- Joins a drone's landing leg to the underside of its frame. This hand fits the rear left and front right corners.
- Datum: where the leg's axis meets the frame's flat underside; x outward, y toward that end of the aircraft, z up, in mm.
- Frame: four M4 screws from below at (41, -10.5), (30.5, -29), (-10, -36.5) and (-24, 21).
- Leg: 25 mm tube running along (142, 243, -437), which is 33° off upright. Its end is 14 mm down the axis. A 4 mm cross bolt passes 36 mm down the axis, square to the plane of the leg and the y axis.
- Load: 385 N up at the leg's foot, 520 mm along the axis, with the aircraft on one skid.
- Stones, fertiliser, daily rinsing.
- 800 a year.

The leg leans in two directions at once, so a machined socket would need a tilted set-up and a large block. An investment casting in A356 gives the angle for nothing. The leg's bore is cast 1 mm small and counterbored from below, up to the lip, since a casting holds only about ±0.2 mm there and the tube has just 0.2 mm of play. The other holes are drilled in a jig. Paint protects all but the bore, which is greased.

A 4 mm plate spreads over the four screws. From it a 32 mm barrel runs 52 mm down the leg's axis. Its bore is 25.2 mm, so the tube slides in and the wall is 3.4 mm. A small lip at 14 mm stops the tube's end, which leaves 38 mm of it held.

At the frame the foot's load bends the joint with 385 x 0.281 = 108 N m. The long barrel takes this by contact, and the bolt only keeps the leg from slipping out. Flats on both sides of the barrel give the bolt's head and nut a square seat.

How the plate bears a hard landing round the barrel's root is still to be tested.

The part in CadQuery (millimetres):

```python
"""Leg socket a."""

import cadquery as cq

AXIS_Z = 495
BEAM_H, BEAM_W = 70, 25
BEAM_IN = 176
BEAM_X = BEAM_IN + BEAM_W / 2
DECK_Z = AXIS_Z - BEAM_H / 2
CROSS_Y = 132.5
FLOOR_T = 3
UNDER_Z = DECK_Z - FLOOR_T
PORTS = [(199, 158.5), (245.5, 204.5), (180.5, 266)]
BEAM_SCREWS = [(BEAM_X, 140), (BEAM_X, 108)]
CROSS_SCREWS = [(148, CROSS_Y), (128, CROSS_Y)]
CORNER_SCREWS = [PORTS[0], BEAM_SCREWS[0], *CROSS_SCREWS, PORTS[1], PORTS[2], BEAM_SCREWS[1]]  # the first three also hold a leg socket
LEG_D = 25
LEG_TOP = (158, 169)
SKID_X = 300
SKID_Z = 20
SKID_Y = 412
LEG_HEAD = cq.Vector(*LEG_TOP, UNDER_Z)
LEG_KNEE = cq.Vector(SKID_X, SKID_Y, SKID_Z)
LEG_WAY = (LEG_KNEE - LEG_HEAD).normalized()
LEG_START, LEG_BOLT, SOCKET_L, SOCKET_D, SOCKET_T = 14, 36, 52, 32, 4
SOCKET_NUT = (134, 190)
CLEAR = {3: 3.4, 4: 4.5, 5: 5.5, 6: 6.6, 8: 8.2}

LEG_SIDE = LEG_WAY.cross(cq.Vector(0, 1, 0)).normalized()  # square to the plane of the leg and the Y axis
SOCKET_SCREWS = [*CORNER_SCREWS[:3], SOCKET_NUT]

# The socket's own frame has Z down the leg and X along its bolt; under is the floor's underside seen from it
back = cq.Plane(LEG_HEAD, LEG_SIDE, LEG_WAY).location.inverse
under = cq.Plane(back * cq.Location((0, 0, UNDER_Z)))

bore = LEG_D / 2 + 0.1
plan = [(140, 124), (195, 131), (207, 160), (178, 194), (148, 200), (125, 198)]

# Flange, its sides parallel to the leg
face = cq.Face.makeFromWires(cq.Workplane(under).polyline(plan).close().val())
face = face.fillet2D(6, face.Vertices())
flange = cq.Solid.extrudeLinear(face, cq.Vector(0, 0, SOCKET_T / -LEG_WAY.z))

# Tube and the rib around its bolt
tube = cq.Workplane("XY", origin=(0, 0, -15)).circle(SOCKET_D / 2).extrude(SOCKET_L + 15)
rib = cq.Workplane("XY", origin=(0, 0, -15)).box(
    SOCKET_D + 2, 9, LEG_BOLT + 6 + 15, centered=(True, True, False)
)

# Everything above the floor's underside
above = cq.Workplane(under).box(600, 300, 50, centered=(True, False, False))

# Seat of the leg, with a stop ring and a chamfered mouth
seat = (
    cq.Workplane("XZ")
    .polyline([
        (0, -20),
        (bore, -20),
        (bore, LEG_START - 3),
        (bore - 1.3, LEG_START - 2),
        (bore - 1.3, LEG_START),
        (bore, LEG_START),
        (bore, SOCKET_L - 0.7),
        (bore + 0.7, SOCKET_L),
        (0, SOCKET_L),
    ])
    .close()
    .revolve(360, (0, 0, 0), (0, 1, 0))
)

# Screws into the floor and the leg's cross bolt
screws = (
    cq.Workplane(under)
    .workplane(offset=0.3)
    .pushPoints(SOCKET_SCREWS)
    .circle(CLEAR[4] / 2)
    .extrude(-(SOCKET_T + 3.3))
)
bolt = (
    cq.Workplane("YZ", origin=(SOCKET_D / 2 + 1.3, 0, LEG_BOLT))
    .circle(4.2 / 2)
    .extrude(-(SOCKET_D + 5.3))
)

result = (
    cq.Workplane(obj=flange)
    .union(tube)
    .union(rib)
    .cut(above)
    .cut(seat)
    .cut(screws)
    .cut(bolt)
)
```
